A shop robot has a floating bumper all round. This part is the upper, visible band of that bumper: it closes the space between the lower skirt and a light ring on the body. Heights are from the floor, radii from the robot's centre.

The skirt ends at 138 mm high with an outer radius of 254 mm, and the band should carry on its line. The light ring's underside is at 192 mm, its outer radius 235 mm. The ring stands still while the bumper moves up to 10 mm in any level direction, and no gap may open to the eye from above.

Four supports end at 187 mm high. Each has an M3 thread at radius 230 mm, at 40, 140, 220 and 320 degrees. The supports are bonded into the skirt, and the band is screwed to them before the bumper goes on the robot. Skirt, supports and band come off downward as one, past brackets that reach out to radius 222 mm. Expect kicks, trolleys and daily wiping. We build 50 robots a year.

A ring half a metre across, at 50 a year, suits vacuum forming: 3 mm ABS over one tool, trimmed, drilled and painted. ABS takes kicks without denting.

The lower edge starts at 138.6 mm, a 0.6 mm seam above the skirt, at the same 254 mm radius. From there the side leans inward in an arc, about 6 degrees at the start and more toward the top, so the part draws off its tool. A 6 mm radius turns it into a flat rim at 190 mm, which leaves 2 mm under the light ring.

The bore has a radius of 224 mm, 2 mm clear of the brackets when the band drops. It also hides the movement: pushed 10 mm, the far side of the bore reaches 234 mm, still under the ring's 235 mm edge. Four countersunk holes at radius 230 mm keep the M3 heads flush, since they slide beneath the ring.

The model, in FreeCAD:

```python
"""Shoulder."""

import math
import FreeCAD as App
import Part
from FreeCAD import Vector

CLEAR = {3: 3.4, 4: 4.5, 5: 5.5, 6: 6.6}
WALL = 3
SEAM = 0.6
EDGE_R = 6
BUMPER_R = 254
BUMPER_Z1 = 138
SHOULDER_Z, SHOULDER_R, SHOULDER_BORE = 190, 238, 224
BRACKET_ANGLES = (40, 140, 220, 320)
SHOULDER_SCREW_R = 230


def polar(r, angle):
    return (r * math.cos(math.radians(angle)), r * math.sin(math.radians(angle)))


def arc_middle(center, radius, a, b):
    """The point halfway along the short arc from a to b."""
    direction = (a - center) + (b - center)
    direction.normalize()
    return center + direction * radius


def shoulder_body(inset, past=0):
    """The bumper's upper band as a solid, inset under its skin, and run on past its lower edge."""
    low, top = BUMPER_Z1 + SEAM, SHOULDER_Z - inset
    start = Vector(BUMPER_R - inset, 0, low)
    end = Vector(SHOULDER_R + 0.6 * inset - 1.15 * inset, 0, top)

    # the side arc leaves its start along (-0.1, 1), so its centre lies square to that
    inward = Vector(-1, 0, -0.1)
    inward.normalize()
    chord = end - start
    side_r = chord.dot(chord) / (2 * chord.dot(inward))
    center = start + inward * side_r

    # the rounded top edge, tangent to the side arc and to the flat top
    edge_r = EDGE_R - inset
    edge_z = top - edge_r
    edge_x = center.x + math.sqrt((side_r - edge_r) ** 2 - (edge_z - center.z) ** 2)
    edge_center = Vector(edge_x, 0, edge_z)
    side_end = center + (edge_center - center) * (side_r / (side_r - edge_r))
    top_start = Vector(edge_x, 0, top)

    side = Part.Arc(start, arc_middle(center, side_r, start, side_end), side_end).toShape()
    edge = Part.Arc(side_end, arc_middle(edge_center, edge_r, side_end, top_start), top_start).toShape()
    points = [top_start, Vector(0, 0, top), Vector(0, 0, low - past)]
    if past:
        points.append(Vector(BUMPER_R - inset + 0.1 * past, 0, low - past))
    points.append(start)
    lines = [Part.LineSegment(a, b).toShape() for a, b in zip(points, points[1:])]

    section = Part.Face(Part.Wire([side, edge] + lines))
    return section.revolve(Vector(0, 0, 0), Vector(0, 0, 1), 360)


shoulder = shoulder_body(0).cut(shoulder_body(WALL, 5))
shoulder = shoulder.cut(Part.makeCylinder(SHOULDER_BORE, 10, Vector(0, 0, SHOULDER_Z - 10)))

screw_r, sink_r = CLEAR[3] / 2, 3.4
sink_depth = sink_r - screw_r  # 90 degree countersink
for a in BRACKET_ANGLES:
    x, y = polar(SHOULDER_SCREW_R, a)
    shoulder = shoulder.cut(Part.makeCylinder(screw_r, 10, Vector(x, y, SHOULDER_Z - 10)))
    shoulder = shoulder.cut(Part.makeCone(screw_r, sink_r, sink_depth, Vector(x, y, SHOULDER_Z - sink_depth)))

result = shoulder.removeSplitter()
Part.show(result)
```
